- One side of a square frame round an upright HEPA filter, 610 × 610 × 76 mm. Three such pieces form the top and both sides; a shelf 20 mm wide and 60 mm deep, its ends cut at 45°, forms the bottom and carries the filter.
- Datum: the seat, a face of 1.5 mm sheet, and the centre of the frame. The filter needs 4 mm free at each side and 8 mm above, so the opening is 618 mm square.
- The seat must stay flat while the filter's gasket is squeezed against it from 8 to 5 mm. The frame's corners are welded first; then the frame is welded to the seat.
- Clamping sleeves of 12 mm diameter stand on the seat 340 mm to either side of the centre. Clamp bars cross 81 mm above the seat.
- Filtered air flows past, so nothing may flake or rust.
- 1,200 a year.

Guiding the filter is the easy half of the job. The other half is stiffness: a 1.5 mm sheet would bow under the gasket and leak. I use 20 × 40 × 1.5 mm tube, standing 40 mm off the seat. Its second moment of area is about 33,000 mm⁴, against 6 mm⁴ for a 20 mm strip of the sheet.

- **Width 20 mm:** the outer face lies 309 + 20 = 329 mm from the centre, 5 mm clear of the clamping sleeves.
- **Depth 40 mm:** ends well below the clamp bars. The shelf carries the weight, so the guides need not reach further along the filter.
- **Ends:** mitred, 658 mm long outside and 618 mm inside, to meet each other in closed corners. At the shelf the corners are not closed: it stands 20 mm further off the seat than the guides, and that much of its hollow ends stays open to the filtered air. A 304 plate of 28 × 20 × 1.5 mm must be welded over each opening before the frame goes onto the seat. That shuts the shelf too, so it must first get a 3 mm vent of its own, in the face toward the seat.

The material is 304, bare, because it stands in filtered air. Sawn stock tube needs no folding. With both ends welded shut the tube needs a 3 mm vent, which I put in the face toward the seat, out of the air stream.

The part in CadQuery (millimetres):

```python
"""Filter guide. Three make a frame round the HEPA filter with the shelf, which keeps the seat flat under the gasket.

The origin is the middle of the tube: the seat lies at z = -20, and the centre of the frame at y = 319.
"""

import cadquery as cq

PANEL = 1.5
VENT_D = 3  # lets the air out of a tube that is welded shut
HEPA = 610
FILTER_GUIDE_W = 20
FILTER_GUIDE_H = 40
FILTER_PLAY = 8
FILTER_GUIDE_L = HEPA + FILTER_PLAY + 2 * FILTER_GUIDE_W


def tube(length, w, h, wall):
    """Box section along x, mitred; it is longest on its -y side."""
    r = 2 * wall
    bore = cq.Workplane("XY").box(length, w - 2 * wall, h - 2 * wall).edges("|X").fillet(r - wall)
    bar = cq.Workplane("XY").box(length, w, h).edges("|X").fillet(r).cut(bore)
    mitres = (
        cq.Workplane("XY")
        .polyline([
            (-(length + w) / 2, -w),
            ((length + w) / 2, -w),
            ((length - 3 * w) / 2, w),
            (-(length - 3 * w) / 2, w),
        ])
        .close()
        .extrude(h, both=True)
    )
    return bar.intersect(mitres)


length = FILTER_GUIDE_L
w = FILTER_GUIDE_W
h = FILTER_GUIDE_H
wall = PANEL

vent = cq.Workplane("XY", origin=(0, 0, -h / 2 - 2)).circle(VENT_D / 2).extrude(10)

result = tube(length, w, h, wall).cut(vent)
```
